- Drives two wheels with switchable magnets, and guides the rod that switches them. 100 a year.
- Datum: mid-length, x to the right.
- Bearings, bore 15, at x ±74 to ±79. Gear at 79 to 95, key 5 x 5 x 16. Circlips 15 x 1 hold the left bearing's outer face and the gear's.
- Wheels: bore 15, keys 5 x 5 x 10 centred at 62 and -29. Circlips bear on hub faces at 26, 57, -65 and -34, from between each pair.
- A 6 mm rod slides 15 mm to the right inside. Its 3 mm cross pins go from 30 to 45 and from -61 to -46, then turn 25 degrees and must lock.
- A sprung ball beside each pin must click at off and at locked.
- The rod's O-rings, 4 x 1.5, travel from 73.5 to 88.5 and from -93.5 to -78.5, and keep water out.
- Torque up to 20 N m; each wheel may be pulled off steel with 330 N.

The rod has to pass through, so the axle starts as 303 stainless tube, turned to 14.98 mm. The bore is 6.3 mm, and 28 mm at each end is reamed to 6.5 mm, which covers the O-rings' whole travel.

Two lengthwise slots, 3.2 mm wide, let the pins slide. At the end of each a 3.6 mm cross slot makes a bayonet, so a sideways knock on the rod cannot bring the magnets back. Conical dimples take the balls at both positions.

The cross slots are the weakest sections in bending. A wheel pulled off steel 31 mm from its bearing bends the axle with 330 x 31 = 10.2 N m, about 80 MPa over the 131 mm³ left there. The right wheel's key lies between gear and slots, so only the left wheel's torque passes the right-hand slots.

The model, in CadQuery:

```python
"""Rear axle, drawn along z: the brief's x is z here, also from mid-length."""

import math
import cadquery as cq

LEAD_IN = 0.4
AXLE_D, AXLE_PLAY = 15, 0.02
BEARING_W = 5
BEARING_X = 74
CLIP_GROOVE = 14.3
CLIP_SLOT = 1.1
KEY_LONG = 16
AXLE_KEY_W = 5
AXLE_KEY_SUNK = 3
KEY_SHORT = 10
REAR_WHEEL_X, DISC_W, WIDE_W, RING_W, NARROW_W = 21, 4, 24, 6, 15
REAR_WHEEL_W = DISC_W + WIDE_W + RING_W + NARROW_W
POLE_WEB = 7
REAR_MAGNET = (48, 20, 7)
KEEPER_W = 7
KEEPER_PAD_T = 1
KEEPER_PIN_AT = 4
KEEPER_AT, CORE_W = DISC_W + KEEPER_PAD_T, 2 * KEEPER_W + REAR_MAGNET[2]
RELEASE_STROKE = REAR_WHEEL_W - POLE_WEB - KEEPER_PAD_T - KEEPER_AT - CORE_W
LOCK_TURN, KEEPER_PIN_D, PIN_SLOT_W, LOCK_SLOT_W = 25, 3, 3.2, 3.6
REAR_AXLE_END, AXLE_BORE, RING_SEAT_D, RING_SEAT_L = 97.5, 6.3, 6.5, 28  # a tube, reamed at each end for the push rod's O-rings
THIN_SEAL_W = 3
GEAR_HUB_X = BEARING_X + BEARING_W
GEAR_CLIP_X = GEAR_HUB_X + KEY_LONG


def clip_groove(z, toward):
    """A circlip's groove that starts at z and is wider toward one side, as corners of a rising profile."""
    low, high = sorted((z, z + toward * CLIP_SLOT))
    return [(AXLE_R, low), (CLIP_GROOVE / 2, low), (CLIP_GROOVE / 2, high), (AXLE_R, high)]


AXLE_R = (AXLE_D - AXLE_PLAY) / 2
LEFT_CLIP_X = -BEARING_X - BEARING_W
REAR_WHEEL_XS = (REAR_WHEEL_X, -REAR_WHEEL_X - REAR_WHEEL_W)
POLE_HUB_AT = REAR_WHEEL_W - THIN_SEAL_W - KEY_SHORT
WHEEL_CLIPS = [(x + at, way) for x in REAR_WHEEL_XS for at, way in ((KEEPER_AT, 1), (POLE_HUB_AT, -1))]
BORE_R, SEAT_R = AXLE_BORE / 2, RING_SEAT_D / 2
REAR_AXLE_PROFILE = [
    (SEAT_R + LEAD_IN, -REAR_AXLE_END),
    (AXLE_R - 0.6, -REAR_AXLE_END),
    (AXLE_R, 1.5 - REAR_AXLE_END),
    *clip_groove(LEFT_CLIP_X, -1),
    *(p for clip in sorted(WHEEL_CLIPS) for p in clip_groove(*clip)),
    *clip_groove(GEAR_CLIP_X, 1),
    (AXLE_R, REAR_AXLE_END - 0.5),
    (AXLE_R - 0.3, REAR_AXLE_END),
    (SEAT_R + LEAD_IN, REAR_AXLE_END),
    (SEAT_R, REAR_AXLE_END - LEAD_IN),
    (SEAT_R, REAR_AXLE_END - RING_SEAT_L),
    (BORE_R, REAR_AXLE_END - RING_SEAT_L),
    (BORE_R, RING_SEAT_L - REAR_AXLE_END),
    (SEAT_R, RING_SEAT_L - REAR_AXLE_END),
    (SEAT_R, LEAD_IN - REAR_AXLE_END),
]
GEAR_KEY_X = (GEAR_HUB_X + GEAR_CLIP_X) / 2
REAR_KEY_XS = [x + POLE_HUB_AT + KEY_SHORT / 2 for x in REAR_WHEEL_XS]
KEEPER_PIN_XS = [x + KEEPER_AT + KEEPER_PIN_AT for x in REAR_WHEEL_XS]


def key_seat(z, length):
    return (
        cq.Workplane("YZ", origin=(AXLE_D / 2 - AXLE_KEY_SUNK, 0, z))
        .slot2D(length, AXLE_KEY_W, 90)
        .extrude(AXLE_D)
    )


def dimple(z, turn):
    """For the detent's ball."""
    cone = cq.Solid.makeCone(0, 1.3, 1.3, pnt=cq.Vector(1.3 - AXLE_D / 2, 0, z), dir=cq.Vector(-1, 0, 0))
    return cq.Workplane(obj=cone).rotate((0, 0, 0), (0, 0, 1), turn)


def slotted_axle():
    over = (LOCK_SLOT_W - PIN_SLOT_W) / 2  # the keepers meet their pads before a pin meets its slot's end
    axle = cq.Workplane("XZ").polyline(REAR_AXLE_PROFILE).close().revolve(360, (0, 0, 0), (0, 1, 0))
    axle = axle.cut(key_seat(GEAR_KEY_X, KEY_LONG))
    for z in REAR_KEY_XS:
        axle = axle.cut(key_seat(z, KEY_SHORT))
    for pin in KEEPER_PIN_XS:
        pin_slot = (
            cq.Workplane("XZ", origin=(0, 0, pin + (RELEASE_STROKE - over) / 2))
            .slot2D(RELEASE_STROKE + over + PIN_SLOT_W, PIN_SLOT_W, 90)
            .extrude(AXLE_D, both=True)
        )
        axle = axle.cut(pin_slot).cut(dimple(pin, 0))
    return axle


reach = AXLE_R * math.sin(math.radians(LOCK_TURN / 2) + math.asin(KEEPER_PIN_D / 2 / AXLE_R)) + 0.02 - LOCK_SLOT_W / 2
axle = slotted_axle()
for z in (pin + RELEASE_STROKE for pin in KEEPER_PIN_XS):  # the bayonet: a cross slot that the pin is turned into
    cross_slot = (
        cq.Workplane("XZ", origin=(0, 0, z))
        .slot2D(2 * reach + LOCK_SLOT_W, LOCK_SLOT_W)
        .extrude(AXLE_D, both=True)
        .rotate((0, 0, 0), (0, 0, 1), LOCK_TURN / 2)
    )
    axle = axle.cut(cross_slot).cut(dimple(z, LOCK_TURN))

result = axle
```
